Closes a robotic hand's palm and keeps its motors seated. Coordinates (x, z) from the middle of the wrist edge, depths from the rim; mm.
- Palm: 177 × 197, walls 4.5. M2 inserts at (−69, 163), (−64, 110), (−49, 45), (−3, 77), (−5, 16), (74, 117); M3 screw from behind at (81.5, 178.5).
- Finger motors, 24 × 12, tops 10 deep. Gearbox faces: (−54.3, 179.5), (30.7, 179.5), shafts toward −x; (−24.2, 147.5), (60.8, 147.5), shafts toward +x. Their 6 mm journals, 12.4–15.4 past the face, lie in open saddles. Before each saddle, from 9.4 on, lies a cord's chamber, 12 wide, that must be shut.
- Thumb motor, 1.4 deep, from 1 to 25 along an axis through (48.5, 68) leaning 19° toward +x. Two thumb arms swing out at 0 and −38 on it, needing 15 each. Their hinge pin, 2.5 thick, has its lower end at −58 and must be kept in. The thumb's inner wall sweeps round the axis, 6.4 deep, from the +x side over the front, and there needs the room outside a radius of 22.5 at −68, 32 at −37 and 35.5 at 0.
- Strings lift each upper motor with up to 34 N.
- Closed fingertips come within 25 of the rim.
- Printer height: 210. One needed.

The cover is a clamp as much as a lid. Posts 9 × 16 mm press on the five motors, and caps close the journals' saddles and the cords' chambers. The upper arm's slot cuts into the thumb motor's post: 10 of its 16 mm are backed, and the rest is a tab 1.4 mm thick. A small post keeps the hinge pin in.

The two upper motors push outward, and there is no insert right over them. A beam 7 mm wide crosses the cover above that row and leads to the corner screw and, by a short branch, to the nearest M2 screw, 150 mm apart. The dome rises to 20.5 mm, inside the fingertips' 25 mm, and gives the beam about 18 mm of depth. Were both motors' lift, 68 N, at mid-span, it would see 68 × 150 / 4 = 2550 N·mm, or some 6.7 MPa if solid; it sees less, as one motor pulls close to the M2 screw.

Elsewhere the skin is 2 mm. The arms' slots are 15 mm wide with 2 mm walls. Four lugs locate the cover inside the palm's walls, and the M2 holes are 2.6 mm wide, as two large prints won't agree exactly. It is printed in PLA, upright on its wrist edge in a wide brim, with supports under all that juts inward: the beam, posts, caps, screw bosses, lugs, slot walls and top edge; at 197 mm it fits the printer.

CAD program (build123d, mm):

```python
"""Palm cover. The rim lies at y = -20; depths into the palm run toward +y."""

import functools
from build123d import *

PLAY = 0.3  # between printed faces
SNUG = 0.1  # a side, round a motor
LEAD_IN = 0.5
FAR = 300  # length of a cut that goes right through
N20_H = 10
JOURNAL_D = 6  # stub of a spool: it runs in a saddle, which shares the side load with the gearbox
SADDLE_D = JOURNAL_D + 2 * SNUG
M2, M3 = 2, 3
FIXING = {M2: (2.4, 4.4, 3, 4), M3: (3.4, 6.5, 4, 5)}
COARSE = {M2: 2.6, M3: 3.6}  # clearance holes to ISO 273 coarse
RIM = -20
WALL = 4.5
PALM_LEFT = [(-34, 0), (-50, 15), (-63, 36), (-71, 57), (-77, 83), (-81, 122), (-82, 160)]
PALM_RIGHT = [(34, 0), (56, 20), (71, 40), (80, 57), (87, 82), (92.5, 118), (95, 160)]
PALM_H, PALM_ARCH, PALM_CORNER = 193, 4, 16
TOWER_D = 12.5
TOWERS = [(-69, 163), (-64, 110), (-49, 45), (-3, 77), (-5, 16), (74, 117)]
CORNER_TOWER = (81.5, 178.5)
MOTOR_Y = -5
UPPER_ROW, LOWER_ROW = 179.5, 147.5
FINGER_PITCH = 42.5
FINGER_X = [-60.5 + k * FINGER_PITCH for k in range(4)]
SPOOL_W = 7
SPOOL_GAP = 2
SPOOL_GROOVE = 2.4
SPOOL_FLANGE = 3
SPOOL_JOURNAL = 6
SPOOL_Z = SPOOL_GAP + SPOOL_FLANGE + SPOOL_GROOVE / 2  # from the gearbox's face to the string
SPOOL_STOP = SPOOL_GAP + SPOOL_W + 0.4
CORD_ROOM = 12
CORD_ROOM_L = 3
SADDLE_Z, SADDLE_END = SPOOL_STOP + CORD_ROOM_L, SPOOL_STOP + SPOOL_JOURNAL
SADDLE_TOP = 1 - N20_H / 2
SWING_AT, SWING_Y, SWING_LEAN, SWING_MOTOR_Z = (48.5, 68), -13.6, 19, 1
SLOTS = (0, -38)
SLOT_W = 15
SLOT_END = -21
SWING_PIN = 2.5
SWING_PIN_Z = -58
SWING_ROOM = [(22.5, -68), (28, -50), (32, -37), (35, -16), (35.5, 0), (35, 27)]  # what the thumb palm sweeps round
DOME = [(-3, -45, 45, 7, 9), (16, -58, 60, 9, 14.5), (48, -74, 81, 9.5, 18.5), (90, -83, 93, 9.5, 20), (135, -87, 99, 9.5, 20.5),
        (170, -87, 100, 8.5, 20), (200, -87, 100, 6, 15.5)]
COVER_BEVEL = (186, 18, 197.5, 7)  # z and height of its two edges
COVER_EDGE, COVER_BLEND, SKIN, COVER_RIM = 2.5, 8, 2, 3
COVER_SEAT, BOSS_D = 6, 8.5  # under the screws' heads
PAD = (9, 16)  # presses a motor into its pocket
BEAM_W = 7  # a beam over the upper row carries its strings' lift to the corner screw and the nearest M2 screw
CAP_HALF = CORD_ROOM / 2 + 1.2  # a cap shuts each cord's chamber, and holds the journal in its saddle
PILOT_L, PILOT_DEPTH = 15, 2  # lugs that locate the cover inside the walls
PILOTS = [(-81, 142), (93.5, 142), (-38, 196), (12, 0)]


def spot(at, y, lean=0):
    """A place on the palm, leaning toward the thumb."""
    return Location((at[0], y, at[1]), (0, lean, 0))


SWING = spot(SWING_AT, SWING_Y, SWING_LEAN)
FINGER_MOTORS = [spot((x - way * SPOOL_Z, row), MOTOR_Y, way * 90) for x, row, way in zip(FINGER_X, (UPPER_ROW, LOWER_ROW) * 2, (-1, 1) * 2)]
SWING_MOTOR = SWING * Pos(0, 0, SWING_MOTOR_Z) * Rot(0, 180, 0)


def face_on(y):
    """The plane at y, drawn in (x, z); it looks toward the viewer."""
    return Plane.XZ.offset(-y)


def block(x, y, z):
    """A box between three pairs of limits."""
    with BuildPart() as box:
        with Locations((min(x), min(y), min(z))):
            Box(abs(x[1] - x[0]), abs(y[1] - y[0]), abs(z[1] - z[0]), align=Align.MIN)
    return box.part


def rod(d, start, end):
    with BuildPart() as bar:
        with BuildSketch(Plane(start, z_dir=Vector(end) - Vector(start))):
            Circle(d / 2)
        extrude(amount=(Vector(end) - Vector(start)).length)
    return bar.part


def bore(d, start, end, both=False):
    """A hole with a lead-in at its start, or at both ends."""
    length, r = (Vector(end) - Vector(start)).length, d / 2
    far_end = [(r, length - LEAD_IN), (r + LEAD_IN, length)] if both else [(r, length)]
    with BuildPart() as hole:
        with BuildSketch(Plane.XZ):
            Polygon((0, 0), (r + LEAD_IN, 0), (r, LEAD_IN), *far_end, (0, length), align=None)
        revolve(axis=Axis.Z)
    return Plane(start, z_dir=Vector(end) - Vector(start)).location * hole.part


def motor_pad(reach):
    """The post of a cover that bears on an N20."""
    return block((-PAD[0] / 2, PAD[0] / 2), (-N20_H / 2 - reach, -N20_H / 2), (-0.5 - PAD[1], -0.5))


def journal_cap(reach):
    """The post of a cover that shuts a check cord's chamber; its tongue goes into the saddle, over the journal."""
    half = SADDLE_D / 2 - PLAY
    with BuildPart() as cap:
        add(block((-CAP_HALF, CAP_HALF), (-reach, SADDLE_TOP - PLAY), (SPOOL_STOP + SNUG, SADDLE_END)))
        add(block((-half, half), (-reach, -SADDLE_D / 2), (SADDLE_Z + PLAY, SADDLE_END - PLAY)))
    return cap.part


@functools.cache
def palm_outline(inset=0):
    left, right = (PALM_LEFT[-1][0], PALM_H), (PALM_RIGHT[-1][0], PALM_H)
    with BuildSketch() as outline:
        with BuildLine():
            for side, corner, way in ((PALM_LEFT, left, -1), (PALM_RIGHT, right, 1)):
                Spline(*side, tangents=((way, 0.8), (0, 1)))
                Line(side[-1], corner)
            ThreePointArc(left, ((left[0] + right[0]) / 2, PALM_H + PALM_ARCH), right)
            Line(PALM_LEFT[0], PALM_RIGHT[0])
        make_face()
        fillet(outline.vertices().group_by(Axis.Y)[-1], PALM_CORNER)
        if inset:
            offset(amount=-inset, kind=Kind.INTERSECTION)
    return outline.sketch


def prism(outline, y0, y1):
    """An outline in (x, z), from y0 back to y1."""
    with BuildPart() as body:
        extrude(face_on(y0) * outline, amount=y1 - y0, dir=(0, 1, 0))
    return body.part


def swing_slot(z, width, y0, y1):
    """A slot for one arm of the thumb palm, round at its inner end."""
    with BuildPart() as slot:
        with BuildSketch(face_on(y1 - SWING_Y)):
            with Locations((SLOT_END + 40 - (width - SLOT_W) / 2, z)):
                SlotOverall(80, width)
        extrude(amount=y1 - y0)
    return SWING * slot.part


@functools.cache
def thumb_sweep():
    """The room that the thumb palm's inner wall passes through."""
    with BuildPart() as sweep:
        with BuildSketch(Plane.XZ):
            Polygon(*SWING_ROOM, (45, SWING_ROOM[-1][1] + 6), (45, SWING_ROOM[0][1]), align=None)
        revolve(axis=Axis.Z, revolution_arc=-90)
    return SWING * sweep.part


def cover_body(skin):
    """The cover's outside, or with skin the room under it."""
    z0, h0, z1, h1 = COVER_BEVEL
    rate = (h1 - h0) / (z1 - z0)
    with BuildPart() as body:
        for z, x0, x1, edge, crown in DOME:
            with BuildSketch(Plane.XY.offset(z)):
                with BuildLine():
                    ThreePointArc((x0, RIM - edge + skin), ((x0 + x1) / 2, RIM - crown + skin), (x1, RIM - edge + skin))
                    Polyline((x1, RIM - edge + skin), (x1, RIM + 5), (x0, RIM + 5), (x0, RIM - edge + skin))
                make_face()
        loft()
        with BuildSketch(Plane.YZ):
            with Locations((skin, -skin / 2)):
                Polygon((RIM - h0 + 10 * rate, z0 - 10), (RIM - h1 - 5 * rate, z1 + 5), (RIM - h0 + 10 * rate, z1 + 5), align=None)
        extrude(amount=FAR, both=True, mode=Mode.SUBTRACT)
        fillet(body.edges(Select.NEW).sort_by(SortBy.LENGTH)[-1], COVER_BLEND - skin)
        add(prism(palm_outline(COVER_RIM if skin else 0), RIM - 30, RIM), mode=Mode.INTERSECT)
        if not skin:
            fillet(body.edges().filter_by(lambda edge: edge.bounding_box().max.Y < RIM - 1 and edge.center().Y > RIM - 12), COVER_EDGE)
    return body.part


clear, counterbore = COARSE[M2], FIXING[M2][1]
crown = RIM - 25
pads = [(motor, MOTOR_Y) for motor in FINGER_MOTORS] + [(SWING_MOTOR, SWING_Y)]
keeper = lambda y: SWING * block((-2, 2), (y - SWING_Y, SWING_PIN / 2), (SWING_PIN_Z - PLAY - 4, SWING_PIN_Z - PLAY))  # shuts the swing pin in
with BuildPart() as room:
    add(cover_body(SKIN))
    with BuildSketch(face_on(RIM)):
        with Locations(*TOWERS):
            Circle(BOSS_D / 2)
        with Locations(CORNER_TOWER):
            Circle(TOWER_D / 2)
        with Locations((0, UPPER_ROW)):
            Rectangle(FAR, BEAM_W)
        with Locations(TOWERS[0]):
            Rectangle(BEAM_W, UPPER_ROW - TOWERS[0][1], align=(Align.CENTER, Align.MIN))
        with Locations(*PILOTS):
            Rectangle(PILOT_L, PILOT_L)
    extrude(amount=RIM - crown, mode=Mode.SUBTRACT)
    for z in SLOTS:
        add(swing_slot(z, SLOT_W + 2 * SKIN, crown, RIM), mode=Mode.SUBTRACT)
    for motor, y in pads:
        add(motor * motor_pad(y - crown), mode=Mode.SUBTRACT)
    for motor in FINGER_MOTORS:
        add(motor * journal_cap(MOTOR_Y - crown), mode=Mode.SUBTRACT)
    add(keeper(crown), mode=Mode.SUBTRACT)
with BuildPart() as pilots:
    with BuildSketch(face_on(RIM)):
        with Locations(*PILOTS):
            Rectangle(PILOT_L, PILOT_L)
        add(palm_outline(WALL + PLAY), mode=Mode.INTERSECT)
    extrude(amount=PILOT_DEPTH, dir=(0, 1, 0))
    chamfer(pilots.edges().group_by(Axis.Y)[-1], LEAD_IN)
with BuildPart() as cover:
    add(cover_body(0))
    add(room.part, mode=Mode.SUBTRACT)
    for motor, y in pads:
        add(motor * motor_pad(y - N20_H / 2 - RIM))
    add(keeper(RIM))
    for motor in FINGER_MOTORS:
        add(motor * journal_cap(MOTOR_Y - RIM))
    add(pilots.part)
    add(spot(CORNER_TOWER, RIM) * bore(FIXING[M3][2], (0, 0, 0), (0, -FIXING[M3][3] - 2, 0)), mode=Mode.SUBTRACT)  # for an insert
    for z in SLOTS:
        add(swing_slot(z, SLOT_W, crown, RIM), mode=Mode.SUBTRACT)
    add(thumb_sweep(), mode=Mode.SUBTRACT)
    for x, z in TOWERS:
        add(rod(clear, (x, RIM, z), (x, crown, z)), mode=Mode.SUBTRACT)
        add(rod(counterbore, (x, RIM - COVER_SEAT, z), (x, crown, z)), mode=Mode.SUBTRACT)

result = cover.part
```
